We need the fixed half of a finger latch for the front hatch on a drone's hull; 60 a year. Measure from the hatch's rear edge at the latch, where a notch 54 mm wide sets it 30 mm forward, and from the hull's outer skin.

The skin is 1 mm thick, with a window 48 mm wide that runs 62 mm aft of the edge. A sliding bolt, 34 mm wide and 7 mm thick, has its top 9 mm below the skin and its tail 34 mm aft when shut. It opens 13 mm aft. Its thumb pad is 27.2 mm wide and lies from 2 to 25 mm aft.

A 4.5 mm spring starts 20 mm aft inside the bolt and is 44 mm long when shut; it pushes with 2 to 4 N. A 3 mm pin, 11 mm to one side and 27 mm aft, limits the travel. The hatch's catch ends at the edge, and this part must stop it sliding back by more than 1 mm. Gloved fingers and rain get in. A drip cup with a drain hose, 58 mm wide, is bonded under this part round the slot's mouth; its rim lies 9 mm below the skin and reaches 12 mm aft.

The part has to guide a bolt under a finger recess, which means a slot beneath a floor and a long blind bore. Powder-printed PA12 makes both in one piece, without cores.

The recess is 48 x 62 mm and 7 mm deep. A 6 mm rim round three sides follows the inside of the skin and gives the bond. Below the floor the slot is 34.6 x 7.6 mm, so the bolt has 0.3 mm all round. It runs 49 mm aft, 2 mm past the open bolt's tail. A 28 mm wide gap in the floor lets the thumb pad travel.

The spring lies in a 5.3 mm bore that ends 64 mm aft, with 4 mm of material behind it. The pin is potted in a 3.2 mm hole through the 3 mm slot floor. The front face starts 0.3 mm behind the hatch's catch and so stops it sliding back.

Rain falls through the gap into the slot. With the drone on its feet the slot slopes down 8° toward its open front, so the water runs out into the drip cup. The cup's rim is bonded to the underside of the 2 mm recess floor, on both sides of the slot.

CAD program (build123d, mm):

```python
"""Front latch housing. A finger recess under the skin, with a T-slot for the bolt."""

import math
from bisect import bisect
from collections import namedtuple
from functools import cache
from itertools import accumulate
from build123d import *

HULL_WALL = 1.0
BOND = 0.06  # bond line on a face
POTTED = 0.2
DRAFT = 1.5
HULL_ROWS = [
    (0, 42, -42, 42, 2, 2, 0),
    (25, 65, -60, 55, 2.3, 2.2, 0),
    (70, 91, -80, 69, 2.6, 2.5, 0),
    (150, 115, -101, 92, 2.9, 2.7, 0),
    (245, 133, -116, 123, 3.1, 2.9, 0),
    (395, 148, -131, 162, 3.1, 3, 0),
    (550, 154, -137, 187, 3.1, 3, 0),
    (700, 154, -140, 196, 2.9, 3, 0),
    (850, 152, -143, 190, 2.8, 3, 0),
    (1100, 143, -144, 168, 2.8, 3, 0),
    (1400, 124, -138, 140, 3, 3, 0),
    (1645, 104, -124, 115, 3.2, 3, 0),
    (1945, 77, -101, 80, 3.2, 3, -6),
    (2195, 50, -80, 37, 2.8, 2.8, -22),
    (2390, 33, -76, -13, 2.5, 3.2, -43),
    (2445, 27, -77, -26, 2.6, 3.4, -48),
    (2482, 20, -73, -37, 2.6, 3.4, -51),
]
SPLIT = 1600
FIREWALL_S = 17
NOSE_FRAME_S = 140
TRAY_FRAME_S = 195
WING_FRAME_S = 668
AFT_FRAME_S = 1470
HULL_STATIONS = (0, 7, FIREWALL_S, 32, 54, 90, NOSE_FRAME_S, TRAY_FRAME_S, 260, 330, 400, 465, 530, 600, WING_FRAME_S, 745, 825, 910, 1000,
                 1090, 1170, 1240, 1315, 1390, AFT_FRAME_S, 1535, SPLIT)
Cover = namedtuple("Cover", "up corners notch gap")
HATCH_GAP = 1.5
FRONT_HATCH = Cover(1, ((62, 154, 130), (116, 174, 38), (131, 327, 1500), (135, 520, 100), (114, 574, 50), (70, 591, 100), (27, 600, 4)), 570, HATCH_GAP)
RECESS_W, RECESS_L, RECESS_DEPTH = 48, 62, 7
BOLT_W = 34
BOLT_TOP = -9
BOLT_T = 7
BOLT_TAIL = 34
BOLT_TRAVEL = 13
BOLT_PIN, STRIKER_GAP = (11, 27), 0.3
LATCH_SPRING_D = 4.5
LATCH_SPRING_Y = 20
LATCH_SPRING_L = 44


def sin(degrees):
    return math.sin(math.radians(degrees))


def cos(degrees):
    return math.cos(math.radians(degrees))


def atan(slope):
    return math.degrees(math.atan(slope))


def block(x, y, z, place=Location()):
    """A box between limits along the three axes."""
    (x0, x1), (y0, y1), (z0, z1) = sorted(x), sorted(y), sorted(z)
    return place * Solid.make_box(x1 - x0, y1 - y0, z1 - z0, Plane((x0, y0, z0)))


def rod(d, z0, z1, place=Location()):
    """A cylinder between two heights."""
    return place * Solid.make_cylinder(d / 2, abs(z1 - z0), Plane((0, 0, min(z0, z1))))


def rounded(corners, inset=0):
    """A face through corners (x, y, radius), listed anticlockwise, with its outline moved in by `inset`."""
    spots, arcs = [Vector(x, y) for x, y, _ in corners], []
    for k, (_, _, r) in enumerate(corners):
        into, out = (spots[k] - spots[k - 1]).normalized(), (spots[(k + 1) % len(spots)] - spots[k]).normalized()
        turn = math.atan2(into.cross(out).Z, into.dot(out))
        inward = (Vector(-into.Y, into.X) + Vector(-out.Y, out.X)).normalized()
        corner, r = spots[k] + inward * inset / math.cos(turn / 2), max(r - math.copysign(inset, turn), min(r, 3.5))
        reach, bulge = r * math.tan(abs(turn) / 2), math.copysign(r / math.cos(turn / 2) - r, turn)
        arcs.append((corner - into * reach, corner + inward * bulge, corner + out * reach))
    edges = []
    for before, (start, middle, end) in zip(arcs[-1:] + arcs, arcs):
        edges.append(Edge.make_line(before[2], start))
        if (end - start).length > 1e-6:
            edges.append(Edge.make_three_point_arc(start, middle, end))
    return Face(Wire(edges))


def window(x0, x1, y0, y1, r):
    return rounded([(x, y, r) for x, y in ((min(x0, x1), y0), (max(x0, x1), y0), (max(x0, x1), y1), (min(x0, x1), y1))])


def blend(rows, at):
    """The row at that station, on curves that pass through the given rows and never overshoot them."""
    k = min(max(bisect([row[0] for row in rows], at) - 1, 0), len(rows) - 2)
    steps = [b[0] - a[0] for a, b in zip(rows, rows[1:])]
    t, out = (at - rows[k][0]) / steps[k], [at]
    for i in range(1, len(rows[0])):
        rates = [(b[i] - a[i]) / h for a, b, h in zip(rows, rows[1:], steps)]
        slopes = [rates[0], *(2 * p * q / (p + q) if p * q > 0 else 0 for p, q in zip(rates, rates[1:])), rates[-1]]
        out.append((1 - t) ** 2 * ((1 + 2 * t) * rows[k][i] + t * steps[k] * slopes[k])
                   + t * t * ((3 - 2 * t) * rows[k + 1][i] + (t - 1) * steps[k] * slopes[k + 1]))
    return out


def row_at(rows, at, inset=0):
    """The row at that station of a body that lies `inset` inside the one that the rows describe."""
    row, ahead, behind = (blend(rows, at + step) for step in (0, -0.5, 0.5))
    for i, inward in ((1, -1), (2, 1), (3, -1)):
        row[i] += inward * inset * math.hypot(1, behind[i] - ahead[i])
    return row


def quarter(row, up, side, lift=0):
    """Points at even steps along a quarter of a section, from its widest line to its crown or keel."""
    y, half, bottom, top, above, below, mid = row
    rise, power = (top - mid, above) if up > 0 else (mid - bottom, below)
    lean = min(math.tan(math.radians(DRAFT)) * rise, 0.3 * half)
    turns = [(sin(k * 0.45) ** (2 / power), cos(k * 0.45) ** (2 / power) if k < 200 else 0) for k in range(201)]
    fine = [((half - lean * r) * c, lift + (rise - lift) * r) for r, c in turns]
    run = [0, *accumulate(math.dist(a, b) for a, b in zip(fine, fine[1:]))]
    spots = [fine[0]]
    for k in range(1, 8):
        i = bisect(run, run[-1] * k / 8) - 1
        t = (run[-1] * k / 8 - run[i]) / (run[i + 1] - run[i])
        spots.append([a + (b - a) * t for a, b in zip(fine[i], fine[i + 1])])
    return [Vector(side * x, y, mid + up * z) for x, z in (*spots, fine[-1])]


def curve(points, start, end):
    step = (points[1] - points[0]).length
    return Edge.make_spline(points, [Vector(start).normalized() * step, Vector(end).normalized() * step],
                            parameters=list(range(len(points))), scale=False)


def arch(row, up, lift=0):
    """The upper or lower half of a section's outline, from left to right."""
    lean = math.tan(math.radians(DRAFT))
    return curve(quarter(row, up, 1, lift) + quarter(row, up, -1, lift)[-2::-1], (-lean, 0, up), (-lean, 0, -up))


def lofted(rows):
    return Solid.make_loft([Wire([arch(row, 1), arch(row, -1)]) for row in rows])


@cache
def hull_body(inset=0, stations=HULL_STATIONS):
    return lofted([row_at(HULL_ROWS, s, inset) for s in stations])


def on_hull(station, up):
    """A frame on the hull's crown or keel: y aft along the skin, z out of it."""
    before, here, after = (blend(HULL_ROWS, station + step)[3 if up > 0 else 2] for step in (-1, 0, 1))
    return Pos(0, station, here) * Rot(atan((after - before) / 2), 0, 0) * Rot(0, 90 - 90 * up, 0)


LATCH_SPRING_AT = Pos(0, LATCH_SPRING_Y, BOLT_TOP - BOLT_T / 2) * Rot(-90, 0, 0)
cover = FRONT_HATCH

floor = BOLT_TOP - BOLT_T - 0.3
with BuildPart() as housing:
    with BuildSketch(Plane.XY.offset(-RECESS_DEPTH - 2)):
        add(window(-RECESS_W / 2 - 6, RECESS_W / 2 + 6, STRIKER_GAP, RECESS_L + 6, 4))
    extrude(amount=12)
    add(block((-BOLT_W / 2 - 2.3, BOLT_W / 2 + 2.3), (STRIKER_GAP, RECESS_L + 6), (floor - 3, -RECESS_DEPTH - 1)))
    add(on_hull(cover.notch, cover.up).inverse() * hull_body(HULL_WALL + BOND), mode=Mode.INTERSECT)
    with BuildSketch(Plane.XY.offset(-RECESS_DEPTH)):
        add(window(-RECESS_W / 2, RECESS_W / 2, -10, RECESS_L, 6))
    extrude(amount=12, mode=Mode.SUBTRACT)
    add(block((-BOLT_W / 2 - 0.3, BOLT_W / 2 + 0.3), (0, BOLT_TAIL + BOLT_TRAVEL + 2), (floor, BOLT_TOP + 0.3)), mode=Mode.SUBTRACT)
    add(block((-14, 14), (0, 26 + BOLT_TRAVEL), (floor, 0)), mode=Mode.SUBTRACT)  # way of the thumb pad
    add(rod(LATCH_SPRING_D + 0.8, 0, LATCH_SPRING_L, LATCH_SPRING_AT), mode=Mode.SUBTRACT)
    add(rod(3 + POTTED, floor - 4, floor + 1, Pos(*BOLT_PIN)), mode=Mode.SUBTRACT)

result = housing.part
```
